Our code camera sees its own lamp mirrored in the window it looks through. A polarising sheet already covers the lamp; a second one, over the lens only and crossed with the first, will put the reflection out. That second one is yours: 6,000 a year.

Datum: lens axis. The lamp is a ring with a 22 mm opening. Its sheet lies flat in front, with an 18.5 mm hole for the lens, and its polarising axis runs along the line through two M3 screws, 17 mm either side of the lens. Your piece lies on that sheet and uses the same screws. Keep as much of the lamp uncovered as you can. The lens ends 0.6 mm behind your piece.

Crossing is the whole point, so I build it into the shape. The piece is cut with its two screw holes at right angles to its own polarising axis. The lamp's sheet has its axis along the same screws, so the two cross by 90° once bolted, and nobody has to turn anything by eye.

It is a 20 mm disc over the lens with a round-ended tongue, 10 mm wide, out to each screw, and 2 mm radii where they meet; overall it is 44 mm long. Twenty millimetres cover the 18.5 mm lens hole with 0.75 mm to spare on each side, and all round the lens they stay inside the lamp's 22 mm opening. A plain strip 20 mm wide would cover the lens as well, but that opening is round and a strip's long sides are straight: from 4.6 mm either way of the lens axis they would run out over the lamp, and the full-width ends would shade 426 mm² of it. The screws need no such width. The tongues shade 206 mm², less than half, and leave 3.3 mm round each hole.

Polarising acrylic sheet, 2 mm thick, comes ready made and cuts cleanly by laser, with no tool. It must lie on the machine with its axis along the cutting direction I call X. The holes are 3.4 mm for M3.

The part in CadQuery (millimetres):

```python
"""Lens polariser. Cut from polarising acrylic sheet, its axis along X and its screw holes across that: the two screws cross it with the lamp's sheet."""

import cadquery as cq

LAMP_SCREW_R = 17
POLARISER_T = 2
ANALYSER_D = 20  # the disc over the lens
TONGUE_W, TONGUE_FILLET = 10, 2  # the tongues to the screws are narrow, to shade little of the lamp
CLEAR = {3: 3.4, 4: 4.5, 5: 5.5, 6: 6.6, 8: 9, 10: 11}

disc = cq.Workplane("XY").circle(ANALYSER_D / 2).extrude(POLARISER_T)

analyser = (
    cq.Workplane("XY")
    .slot2D(2 * LAMP_SCREW_R + TONGUE_W, TONGUE_W, 90)
    .extrude(POLARISER_T)
    .union(disc)
    # only the four corners between disc and tongues
    .edges("|Z")
    .filter(lambda e: 1 < abs(e.Center().y) < LAMP_SCREW_R - 1)
    .fillet(TONGUE_FILLET)
    .faces(">Z")
    .workplane(origin=(0, 0, POLARISER_T))
    .pushPoints([(0, LAMP_SCREW_R), (0, -LAMP_SCREW_R)])
    .hole(CLEAR[3])
)

result = analyser
```
